A circuit breaker must not release its closing spring while it is already closed, and this part blocks the closing latch until the breaker is open. It hangs on an 8 mm shoulder screw in the crank of the position flag; measured from that screw with the breaker closed, a fixed 10 mm guide pin lies 288 mm away and the latch's 6 mm pin 378.6 mm away on the same line. As the breaker opens, the 75 mm crank swings 48° and draws the screw back until it is 342 mm from the guide pin; at the end of closing it overshoots by about 2 mm the other way. The latch's pin moves towards the crank on a 115 mm radius, and the latch begins to let go after 2.1°. 200 N on the hand lever push the pin with 200 x (90 / 33) x (75 / 115) = 356 N. We need 300 a year, for use in an outdoor cabinet.

The bar is a strut that the flag's crank pulls out of the way, so the breaker's true position decides whether the latch can move.

Its nose ends 373.4 mm from the crank's screw, 2.2 mm short of the latch's pin. The latch can then turn 2.2 / 115 rad = 1.1° before it is stopped, and it would begin to let go only at 2.1°. The 2.2 mm also takes up the overshoot at the end of closing.

A slot 10.4 mm wide rides on the guide pin and holds the nose on its line. It allows 62 mm of withdrawal, where 54 mm is used, and 3 mm the other way for the overshoot.

I laser-cut it from 6.35 mm S235, 24 mm wide, and zinc-plate it. Beside the slot 13.6 mm of width remains. A pin-ended strut of that section over the full length would buckle at about 4.2 kN, against a push of 356 N.

The part in FreeCAD (millimetres):

```python
"""Interlock bar. The flag's crank moves it. Its nose bars the closing latch's pin until the breaker is open."""

import math

import FreeCAD as App
import Part
from FreeCAD import Vector

FLAG_AT = (20, 700)
CAM_AT = (560, 625)
ROLLER_D = 50
ROLLER_ARM = 160
LATCH_L = 130
LATCH_REACH = LATCH_L + ROLLER_D / 2
CLOSE_AT = (CAM_AT[0] - ROLLER_ARM, CAM_AT[1] + LATCH_REACH)
STOP_PIN_D = 10
FLAG_CRANK = 75
INTERLOCK_T, INTERLOCK_W, INTERLOCK_PIN, INTERLOCK_AT, INTERLOCK_GAP = 6.35, 24, (6, 40), (115, -3.5), 2.2
INTERLOCK_GUIDE, INTERLOCK_SLOT = 288, (-3, 62)  # along the bar: the pin on which it slides, and the travel that its slot allows

# The closing latch's unit is turned by -90 degrees on the plate
INTERLOCK_PINS = (
    (FLAG_AT[0], FLAG_AT[1] - FLAG_CRANK),
    (CLOSE_AT[0] + INTERLOCK_AT[1], CLOSE_AT[1] - INTERLOCK_AT[0]),
)

half, nose = INTERLOCK_W / 2, math.dist(*INTERLOCK_PINS) - INTERLOCK_PIN[0] / 2 - INTERLOCK_GAP

# Bar with a round end at the crank and rounded corners at the nose
r = 3
m = r * math.sqrt(0.5)
profile = Part.Wire([
    Part.LineSegment(Vector(0, -half, 0), Vector(nose - r, -half, 0)).toShape(),
    Part.Arc(Vector(nose - r, -half, 0), Vector(nose - r + m, -half + r - m, 0), Vector(nose, -half + r, 0)).toShape(),
    Part.LineSegment(Vector(nose, -half + r, 0), Vector(nose, half - r, 0)).toShape(),
    Part.Arc(Vector(nose, half - r, 0), Vector(nose - r + m, half - r + m, 0), Vector(nose - r, half, 0)).toShape(),
    Part.LineSegment(Vector(nose - r, half, 0), Vector(0, half, 0)).toShape(),
    Part.Arc(Vector(0, half, 0), Vector(-half, 0, 0), Vector(0, -half, 0)).toShape(),
])
bar = Part.Face(profile).extrude(Vector(0, 0, INTERLOCK_T))

# Slot for the guide pin
x0, x1 = (INTERLOCK_GUIDE + x for x in INTERLOCK_SLOT)
w = (STOP_PIN_D + 0.4) / 2
slot = Part.Wire([
    Part.LineSegment(Vector(x0, -w, 0), Vector(x1, -w, 0)).toShape(),
    Part.Arc(Vector(x1, -w, 0), Vector(x1 + w, 0, 0), Vector(x1, w, 0)).toShape(),
    Part.LineSegment(Vector(x1, w, 0), Vector(x0, w, 0)).toShape(),
    Part.Arc(Vector(x0, w, 0), Vector(x0 - w, 0, 0), Vector(x0, -w, 0)).toShape(),
])
bar = bar.cut(Part.Face(slot).extrude(Vector(0, 0, INTERLOCK_T)))

# Hole for the crank's pin
bar = bar.cut(Part.makeCylinder(8.1 / 2, INTERLOCK_T))

result = bar
Part.show(result)
```
